Five upright boards, glued edge to edge, make a panel 638 mm wide for an outside door, and this is the centre one. The panel stands in grooves 40 mm wide whose floors are 835 mm apart, top to bottom; tape that seals gaps of 5 to 15 mm goes in at both ends. Two 8 mm steel pins, on the panel's vertical centreline and mid-thickness, stand 18 mm out of the panel's ends into the rails and are 30 mm long. They keep the panel centred while its width changes by about 8 mm over the year, and the lower one carries all 14 kg. On the left, the next board offers a tongue 11.8 mm thick and 8 mm long, in mid-thickness; on the right, the next has a groove 12 mm wide and 9 mm deep. One side gets rain, the other room heat. Each door has two such panels, which makes 80 boards a year.

The panel is held only at its middle, so this board locates the other four, and each outer edge moves just half of the 8 mm.

It is oak with the grain upright, so that the movement goes sideways, where there is room, and the height hardly changes. The blank is planed and routed, the pin seats are drilled in a jig, and the panel is varnished before it goes in.

A fifth of the panel gives a width of 127.6 mm. The thickness is 39 mm, with 0.5 mm free on each side of the groove. At 823 mm high it leaves 6 mm for the tape at each end.

The left edge has a groove 12 mm wide and 9 mm deep, so the 8 mm tongue keeps 1 mm for glue. The right edge has the matching 11.8 × 8 mm tongue.

The pin seats are 8.2 mm holes, 12 mm deep in the end grain. The lower one bears 140 N on the pin's flat end, about 4 MPa, which is little for oak along the grain.

The part in CadQuery (millimetres):

```python
"""Middle panel board."""

import cadquery as cq

FIT = 0.2
OPEN_W, OPEN_H = 784, 2110
LEAF_T = 68
REBATE, GAP, FOOT = 16, 4, 17  # frame's rebate, gap that lets the leaf swell, its foot above the step
LEAF_W = OPEN_W + 2 * (REBATE - GAP)
LEAF_H = OPEN_H + REBATE - GAP - FOOT
STILE_W, TOP_RAIL_H, BOTTOM_RAIL_H = 100, 125, 145
MIDDLE_RAIL_H, STRIP_H = 155, 35  # glued up to 225 with a strip on each edge
SIGHT_W = LEAF_W - 2 * STILE_W
SIGHT_H = (LEAF_H - TOP_RAIL_H - MIDDLE_RAIL_H - 2 * STRIP_H - BOTTOM_RAIL_H) / 2
RECESS = 14
GROOVE_W, GROOVE_D = LEAF_T - 2 * RECESS, 15
SIDE_GROOVE_D = 25
GLUE_ROOM = 1
BOARDS = 5
PANEL_PLAY, SIDE_ROOM, END_ROOM = 0.5, 10, 6
TONGUE_T, TONGUE_L = 12, 8
DOWEL_D = 8
DOWEL_SEAT = 12
PANEL_T, PANEL_W, PANEL_H = GROOVE_W - 2 * PANEL_PLAY, SIGHT_W + 2 * (SIDE_GROOVE_D - SIDE_ROOM), SIGHT_H + 2 * (GROOVE_D - END_ROOM)
BOARD_W = PANEL_W / BOARDS

tongue = cq.Workplane("XY").box(
    BOARD_W / 2 + TONGUE_L, TONGUE_T - FIT, PANEL_H, centered=(False, True, True)
)
groove = cq.Workplane("XY", origin=(-BOARD_W / 2, 0, 0)).box(
    2 * (TONGUE_L + GLUE_ROOM), TONGUE_T, PANEL_H
)

result = (
    cq.Workplane("XY")
    .box(BOARD_W, PANEL_T, PANEL_H)
    .union(tongue)
    .cut(groove)
    .faces(">Z")
    .workplane(origin=(0, 0, 0))
    .hole(DOWEL_D + FIT, DOWEL_SEAT)
    .faces("<Z")
    .workplane(origin=(0, 0, 0))
    .hole(DOWEL_D + FIT, DOWEL_SEAT)
)
```
